Flight electronics on a drone's hub need a removable cover against rain and hose spray, 300 a year. Its rim, the datum for heights, rests on foam along the edge of a deck 222 mm wide and 278 mm long, with corner faces 135 mm from the centre. Four 30 mm arm tubes leave through those corners at 45 degrees, their axes 18 mm up, with foam blocks 42 mm wide round them inside the cover. An upper deck, 210 mm wide with corner faces at 129 mm, has its top at 40.5 mm. Four posts with M3 threads end at 56.5 mm, at (±96, −63) and (±40, 80), positive y being aft; their screws carry 7.5 mm sealing washers and are only snugged, to 0.15 N·m. The transport case allows 128 mm above the rim.

At 300 a year a thin shell this size suits vacuum forming: 2 mm ABS over one raised tool, then routed. The walls lean in by 3 degrees so that the shell comes off the tool. That decides the fit at the upper deck, where just under 1 mm remains each side.

The rim measures 220 × 276 mm, 1 mm inside the deck's edge, so it bears on the foam everywhere but at the arms. Each corner gets a notch 32 mm wide with a round top, 1 mm clear of the tube and narrower than the foam behind it.

The screw seats lie at 58.5 mm, one wall above the posts. Water must not stand round the screws, so the front seats run out level with the shoulder and the rear ones are stretched 12 mm aft as gutters. The roof rises to about 71 mm in two ridges with a channel between them. A dimple in each ridge and a step along each side complete the shape.

The part in CadQuery (millimetres):

```python
"""Canopy."""

import math
import cadquery as cq

ARM_Z = 390  # arm axes above the floor
ARM_ANGLES = (-45, 45, 135, 225)
CLEAR = {2.5: 2.9, 3: 3.4}
HUB_W, HUB_L, HUB_CORNER = 222, 278, 135
NOSE_W, NOSE_R, SHOULDER_R = 117, 21, 13
PLATE_T, PLATE_RIM = 2.5, 1
HUB_GAP = 40  # between the plates
POST_FRONT, POST_REAR = (96, -63), (40, 80)
POST_L = 16
GASKET_SET = 2
CANOPY_WALL, CANOPY_DRAFT, CANOPY_EDGE, HOLLOW_EDGE = 2, 3, 8, 2.8
CROWN_X = (0, 20, 38, 50, 61, 73, 87, 101, 116)
CROWN = (  # y, then the heights at CROWN_X: a channel between two ridges, falling to the shoulders
    (-144, (44.5, 44.5, 44.5, 45, 45, 45, 45, 45, 45)),
    (-108, (52, 55, 55, 58, 58.5, 57.5, 56, 55, 53)),
    (-72, (61, 62, 62.5, 64.5, 66.5, 63.5, 60, 58, 55)),
    (-36, (64.5, 64.5, 65.5, 68, 70, 66.5, 61.5, 59, 56)),
    (0, (65.5, 65.5, 66.5, 69, 71, 67.5, 62, 59, 56)),
    (36, (65, 65, 66, 68, 70, 66.5, 61.5, 58, 55)),
    (72, (61.5, 62, 63, 65, 66.5, 63, 58, 56, 53)),
    (108, (53, 53.5, 54.5, 56, 57, 55, 52.5, 51, 50)),
    (144, (42, 42, 42.5, 43, 43, 43, 43, 43, 43)))
WAIST_X, WAIST_Z, WAIST_L, WAIST_R = 101, 48, 86, 3  # the step along each side
DIMPLE_X, DIMPLE_ENDS, DIMPLE_R = 65, ((-76, 68), (46, 74)), 4.5  # a spindle sunk into each ridge: y and z of its tips
SEAT_D, SEAT_DRAFT = 8, 30  # the front screws' seats run out level with the shoulder, so that no rain stands in them
GUTTER_L = 12  # the rear seats lie deeper, and drain aft
NOTCH_W = 32
LOWER_Z = ARM_Z - HUB_GAP / 2 - PLATE_T
UPPER_Z = ARM_Z + HUB_GAP / 2
RIM_Z = LOWER_Z + PLATE_T + GASKET_SET
SEAT_Z = UPPER_Z + PLATE_T + POST_L + CANOPY_WALL - RIM_Z
POST_HOLES = [(s * x, y) for x, y in (POST_FRONT, POST_REAR) for s in (1, -1)]


def hub_outline(inset):
    """The hub in plan: bowed noses, corner faces square to the arms, straight sides."""
    diagonal = HUB_CORNER * math.sqrt(2)
    nose_x, nose_y = NOSE_W / 2, diagonal - NOSE_W / 2
    shoulder_x, shoulder_y = HUB_W / 2, diagonal - HUB_W / 2
    plan = (
        cq.Workplane("XY")
        .moveTo(nose_x, nose_y)
        .threePointArc((0, HUB_L / 2), (-nose_x, nose_y))
        .lineTo(-shoulder_x, shoulder_y)
        .lineTo(-shoulder_x, -shoulder_y)
        .lineTo(-nose_x, -nose_y)
        .threePointArc((0, -HUB_L / 2), (nose_x, -nose_y))
        .lineTo(shoulder_x, -shoulder_y)
        .lineTo(shoulder_x, shoulder_y)
        .close()
        .val()
    )
    plan = plan.fillet2D(NOSE_R, [v for v in plan.Vertices() if abs(v.X) < NOSE_W / 2 + 1])
    plan = plan.fillet2D(SHOULDER_R, [v for v in plan.Vertices() if abs(v.X) > HUB_W / 2 - 1])
    return cq.Workplane("XY").add(plan).toPending().offset2D(-inset)


def cut_hollow(body, hollow, edge_radius):
    """Sink a hollow into the body and round its rim, where it breaks through the skin."""
    skin = cq.Compound.makeCompound(body.faces().vals())

    def on_rim(edge):
        middle = cq.Vertex.makeVertex(*edge.positionAt(0.5).toTuple())
        return middle.distance(skin) < 0.01 and middle.distance(hollow.val()) < 0.01

    body = body.cut(hollow)
    if edge_radius:
        body = body.edges().filter(on_rim).fillet(edge_radius)
    return body


def canopy_body(wall=0):
    """The canopy's outer form, or with a wall the room inside it."""
    sections = []
    for y, heights in CROWN:
        half = [(x, z - wall) for x, z in zip(CROWN_X, heights)]
        sections.append(
            cq.Workplane("XZ", origin=(0, y, 0))
            .spline([(-x, z) for x, z in half[:0:-1]] + half)
            .lineTo(CROWN_X[-1], -5)
            .lineTo(-CROWN_X[-1], -5)
            .close()
            .val()
        )
    crown = cq.Workplane(obj=cq.Solid.makeLoft(sections))

    front, rear = (cq.Vector(DIMPLE_X, y, z) for y, z in DIMPLE_ENDS)
    half = (rear - front).Length / 2 * math.sqrt(1 + wall / DIMPLE_R)
    dimple = (
        cq.Workplane(cq.Plane(origin=(front + rear) * 0.5, xDir=rear - front, normal=(1, 0, 0)))
        .moveTo(-half, 0)
        .threePointArc((0, DIMPLE_R + wall), (half, 0))
        .close()
        .revolve(360, (0, 0, 0), (1, 0, 0))
    )

    waist = (
        cq.Workplane("XY", origin=(WAIST_X + 20, 0, WAIST_Z - wall))
        .rect(40 - 2 * 12, WAIST_L - 2 * 12)
        .offset2D(12 + wall)
        .extrude(25, taper=-10)
        .faces("<Z")
        .edges()
        .fillet(WAIST_R + wall)
    )

    body = (
        hub_outline(PLATE_RIM + wall)
        .extrude(80, taper=CANOPY_DRAFT)
        .intersect(crown)
        .faces("%BSPLINE")
        .edges()
        .fillet(CANOPY_EDGE - wall)
    )
    for hollow in (dimple, waist):
        body = cut_hollow(body, hollow.mirror("YZ", union=True), 0 if wall else HOLLOW_EDGE)

    seats = (
        cq.Workplane("XY", origin=(0, 0, SEAT_Z - wall))
        .pushPoints(POST_HOLES[:2])
        .circle((SEAT_D + wall) / 2)
        .pushPoints([(x, y + GUTTER_L / 2) for x, y in POST_HOLES[2:]])
        .slot2D(GUTTER_L + SEAT_D + wall, SEAT_D + wall, 90)
        .extrude(6, taper=-SEAT_DRAFT)
    )
    return body.cut(seats)


canopy = canopy_body().cut(canopy_body(CANOPY_WALL))

notch = (
    cq.Workplane("YZ", origin=(HUB_CORNER - 10, 0, 0))
    .slot2D(2 * (ARM_Z - RIM_Z) + NOTCH_W, NOTCH_W, 90)
    .extrude(15)
)
for angle in ARM_ANGLES:
    canopy = canopy.cut(notch.rotate((0, 0, 0), (0, 0, 1), angle))

screw_holes = (
    cq.Workplane("XY", origin=(0, 0, SEAT_Z))
    .pushPoints(POST_HOLES)
    .circle(CLEAR[3] / 2)
    .extrude(-2 * CANOPY_WALL)
)
result = canopy.cut(screw_holes)
```
